Four bellcranks in each helicopter carry the servos' motion to the rotor controls. Please design the fixed pivot on which one rocks, 28 degrees each way. One design serves all four, so 60 are needed a year.

Zero is the face of a 3 mm aluminium side plate with a 4.5 mm hole on the pivot axis. The crank's hub is 13 mm across and lies from 2.6 to 15.1 mm. It holds two dry PTFE-lined bushes of 8 mm bore, which must not rub on the plate. A 12 mm washer will close the free end and needs 0.1 mm of play to the hub.

In gusts two rods pull at right angles with 150 N each, one 6 mm from the plate, the other 30 mm. A block passes 10 mm from the axis. The place is dusty, and the bushes get no oil.

The outer rod pulls beyond the end of the post, so bending governs. At the plate the two pulls make 4.6 N m. A plain 8 mm end would need more than 1,200 N of clamping to keep from tipping. A flange of 14 mm brings that down to about 700 N, and stays 3 mm clear of the block.

The flange is 2.5 mm thick, which also holds the hub off the plate with 0.1 mm of play. The 8 mm journal ends at 15.2 mm, so the washer clamps on the post and leaves the crank free. A 4.1 mm bore takes an M4 screw through post and plate. Above the flange the hollow section sees about 4,200 / 47 = 89 MPa.

Stainless 303 gives the dry bushes a surface that does not rust and has no coating to wear through. It cuts freely, so the post is turned complete from bar.

The part in OpenSCAD (millimetres):

```openscad
// Crank post.

$fn = 96;

EDGE = 0.3;  // lead-in of bores, and broken edge of turned pieces
CRANK_BUSH = [8, 10, 6];
CRANK_HUB = [13, 12.5];
POST_FLANGE = [14, 2.5];
CRANK_PLAY = 0.1;
CRANK_FACE = POST_FLANGE[1] + CRANK_PLAY + CRANK_HUB[1];  // from the side plate to a crank's free face
POST_L = CRANK_FACE + CRANK_PLAY;
POST_BORE_R = 2.05;

// Bolted to the side plate on its wide flange.
module crank_post() {
    flange_r = POST_FLANGE[0] / 2;
    post_r = CRANK_BUSH[0] / 2;

    rotate_extrude()
        polygon([
            [POST_BORE_R, EDGE],
            [POST_BORE_R + EDGE, 0],
            [flange_r - EDGE, 0],
            [flange_r, EDGE],
            [flange_r, POST_FLANGE[1] - EDGE],
            [flange_r - EDGE, POST_FLANGE[1]],
            [post_r, POST_FLANGE[1]],
            [post_r, POST_L - EDGE],
            [post_r - EDGE, POST_L],
            [POST_BORE_R + EDGE, POST_L],
            [POST_BORE_R, POST_L - EDGE]
        ]);
}

crank_post();
```
